- Carries a servo motor's rotor at 6,000 rpm and drives the machine.
- Datum: output shoulder; plus is into the motor.
- Output: 11 k6 x 23, key 4 x 4 x 18, M4 thread in the end.
- Seal lip for 15 mm at 1 to 8. Bearing bore 15 at 11 to 20, a 1 mm circlip before it.
- Rotor core, bore 19, at 56 to 146, on two 3 x 3 x 36 keys. Balancing rings, 4 thick: bore 20 before it, bore 18 behind.
- Bearing bore 12 at 169 to 177, then a loose spacer, bore 10.1 and 5 long. Sensor rotor, bore 10, at 182 to 198 on a 3 x 3 x 8 key, then an M8 x 1 nut, 8 high.
- Sensor and core keys must agree in angle.
- Loads: 180 N sideways at -11.5, 45 N inward, 5.5 Nm peak.
- The rear cover is at 209; the front end is hosed.
- 1,500 a year.

Seats this long and this true call for grinding between centres, so the shaft is turned from C45 bar with a centre in each end.

A 24 mm collar at 49 to 52 stops the front ring and the core. Behind it the seats step down through 20, 19, 18, 12 and 10 to M8, so each piece slides over the seats that follow. Ahead of it the shaft steps down to 11.

The output keyway is the weakest place. Counting only the 8.5 mm circle under it, 5.5 Nm and the belt pull give about 83 MPa, against a yield of roughly 340.

All keyways lie in one line, so they are milled in one setting and the sensor agrees with the core. The seal's track is induction hardened, since grit from hosing would wear soft steel. An undercut at the shoulder lets the wheel run out. The tail ends at 207.5, clear of the cover.

The part in build123d (millimetres):

```python
"""Shaft. All keyways face +X; the key of the shaft end is supplied loose."""

import math
from build123d import *

LEAD_IN = 0.5
EDGE_BREAK = 0.3
STACK_AT = 56
STACK_L = 90
MAGNET_RINGS = 4
PACK_L = STACK_L / MAGNET_RINGS
CORE_BORE = 19
CORE_PLAY = 0.03
KEY_W = 3
KEY_SEAT_DEPTH = 1.8
CORE_KEY_L, RESOLVER_KEY_L = 36, 8
FRONT_BALANCE_BORE = 20
BALANCE_BORE = 18
BALANCE_T = 4
BALANCE_FIT = 0.04
SHAFT_COLLAR_D, SHAFT_COLLAR_L = 24, 3  # stops the front ring, and the core behind it
FRONT_BEARING, FRONT_BEARING_AT = (15, 32, 9, 20.4), 11
REAR_BEARING, REAR_BEARING_AT = (12, 28, 8, 17.1), 169
BEARING_FIT = 0.01
FRONT_SEAT_D, REAR_SEAT_D = FRONT_BEARING[0] + BEARING_FIT, REAR_BEARING[0] + BEARING_FIT
RETAINER_AT = FRONT_BEARING_AT + FRONT_BEARING[2]
SPRING_AT = REAR_BEARING_AT + REAR_BEARING[2]
CIRCLIP_GROOVE_D = 14.3
CIRCLIP_GROOVE_W = 1.1
RESOLVER_AT = 182
RESOLVER_L = 16
RESOLVER_BORE = 10
SHAFT_END_D, SHAFT_END_L, SHOULDER_AT, SHAFT_END_CHAMFER = 11, 23, 0, 0.8
SHAFT_TIP_AT = SHOULDER_AT - SHAFT_END_L
UNDERCUT_D, UNDERCUT_W = 10.6, 1.5  # for the grinding wheel, at the shoulder
KEYWAY_W = 4
KEYWAY_DEPTH = 2.5
KEYWAY_L = 20
CENTRE_THREAD_L, CENTRE_CONE_D = 10, 6
SEAL_TRACK_D, SHAFT_FRONT_D, SHAFT_REAR_D = 14.95, 17, 16
SLIDE_PLAY, STEP_SHORT = 0.02, 0.5
RESOLVER_SEAT_D = RESOLVER_BORE - SLIDE_PLAY
TAIL_THREAD_D, TAIL_PITCH, TAIL_RELIEF_D, TAIL_RELIEF_W, SHAFT_TAIL_AT = 8, 1, 6.4, 2.5, 207.5
TAIL_CENTRE_D = 3  # for turning and grinding
NUT_AT = RESOLVER_AT + RESOLVER_L
PITCH = {2: 0.4, 3: 0.5, 4: 0.7}
DRILL_POINT = 140
ON_BASE = (Align.CENTER, Align.CENTER, Align.MIN)


def slope(angle):
    return math.tan(math.radians(angle))


STACK_MIDDLE = STACK_AT + STACK_L / 2
CORE_KEYS = [(CORE_BORE - CORE_PLAY, STACK_MIDDLE + side * PACK_L, CORE_KEY_L) for side in (-1, 1)]
RESOLVER_KEY = (RESOLVER_SEAT_D, (RESOLVER_AT + NUT_AT - TAIL_RELIEF_W) / 2, RESOLVER_KEY_L)


def turned(points, rounds=(), angle=360):
    """A solid of revolution about Z through (radius, z) points; rounds lists (index of a point, radius)."""
    with BuildPart(mode=Mode.PRIVATE) as solid:
        with BuildSketch(Plane.XZ) as section:
            with BuildLine():
                Polyline(*points, close=True)
            make_face()
            for index, radius in rounds:
                fillet(section.vertices().sort_by_distance((*points[index], 0))[0], radius)
        revolve(axis=Axis.Z, revolution_arc=angle)
    return solid.part


def drilled_depth(d, thread_length):
    return thread_length + 2 * PITCH[d]


def tapped_hole(d, length):
    """A blind metric thread from z = 0 down, in a hole that is drilled two pitches deeper."""
    core, depth = (d - PITCH[d]) / 2, drilled_depth(d, length)
    return turned([(0, 0), (d / 2, 0), (d / 2, -length), (core, -length), (core, -depth), (0, -depth - core / slope(DRILL_POINT / 2))])


def shaft_steps():
    """(diameter, where it ends) from the front."""
    ring_at = STACK_AT - BALANCE_T
    return [(SHAFT_END_D, SHOULDER_AT - UNDERCUT_W), (UNDERCUT_D, SHOULDER_AT), (SEAL_TRACK_D, FRONT_BEARING_AT - CIRCLIP_GROOVE_W), (CIRCLIP_GROOVE_D, FRONT_BEARING_AT), (FRONT_SEAT_D, RETAINER_AT),
            (SHAFT_FRONT_D, ring_at - SHAFT_COLLAR_L), (SHAFT_COLLAR_D, ring_at), (FRONT_BALANCE_BORE + BALANCE_FIT, STACK_AT - STEP_SHORT),
            (CORE_BORE - CORE_PLAY, STACK_AT + STACK_L), (BALANCE_BORE + BALANCE_FIT, STACK_AT + STACK_L + BALANCE_T + 1),
            (SHAFT_REAR_D, REAR_BEARING_AT), (REAR_SEAT_D, SPRING_AT - STEP_SHORT), (RESOLVER_SEAT_D, NUT_AT - TAIL_RELIEF_W), (TAIL_RELIEF_D, NUT_AT), (TAIL_THREAD_D, SHAFT_TAIL_AT)]


def shaft_lead_in(d):
    return {SHAFT_END_D: SHAFT_END_CHAMFER, SEAL_TRACK_D: LEAD_IN, TAIL_THREAD_D: 0.7 * TAIL_PITCH, UNDERCUT_D: 0, CIRCLIP_GROOVE_D: 0, FRONT_SEAT_D: 0, TAIL_RELIEF_D: 0}.get(d, EDGE_BREAK)


def shaft_outline():
    """(radius, z) from the front, with a lead-in on each seat but the front bearing's."""
    points, start, collar = [], SHAFT_TIP_AT, STACK_AT - BALANCE_T - SHAFT_COLLAR_L / 2
    for d, end in shaft_steps():
        r, c = d / 2, shaft_lead_in(d)
        points += [(r - c, start), (r, start + c)] if c and start < collar else [(r, start)]
        points += [(r, end - c), (r - c, end)] if c and end > collar else [(r, end)]
        start = end
    return points


def key_seat(d, middle):
    """The floor of a keyway in a seat of the shaft."""
    return Plane((d / 2 - KEY_SEAT_DEPTH, 0, middle), x_dir=(0, 0, 1), z_dir=(1, 0, 0))


centre_hole = tapped_hole(4, CENTRE_THREAD_L)
with BuildPart() as shaft:
    add(turned([(0, SHAFT_TIP_AT), *shaft_outline(), (0, SHAFT_TAIL_AT)]))
    with Locations(Location((0, 0, SHAFT_TIP_AT), (180, 0, 0))):
        add(centre_hole, mode=Mode.SUBTRACT)
    with Locations((0, 0, SHAFT_TIP_AT)):
        Cone(CENTRE_CONE_D / 2, 0, CENTRE_CONE_D / 2 / slope(30), align=ON_BASE, mode=Mode.SUBTRACT)
    with Locations(Location((0, 0, SHAFT_TAIL_AT), (180, 0, 0))):
        Cone(TAIL_CENTRE_D / 2, 0, TAIL_CENTRE_D / 2 / slope(30), align=ON_BASE, mode=Mode.SUBTRACT)
    with BuildSketch(Plane((SHAFT_END_D / 2 - KEYWAY_DEPTH, 0, SHAFT_TIP_AT), x_dir=(0, 0, 1), z_dir=(1, 0, 0))):
        SlotOverall(2 * KEYWAY_L, KEYWAY_W)
    extrude(amount=SHAFT_END_D, mode=Mode.SUBTRACT)
    for d, middle, length in (*CORE_KEYS, RESOLVER_KEY):
        with BuildSketch(key_seat(d, middle)):
            SlotOverall(length, KEY_W)
        extrude(amount=KEY_W, mode=Mode.SUBTRACT)

result = shaft.part
```
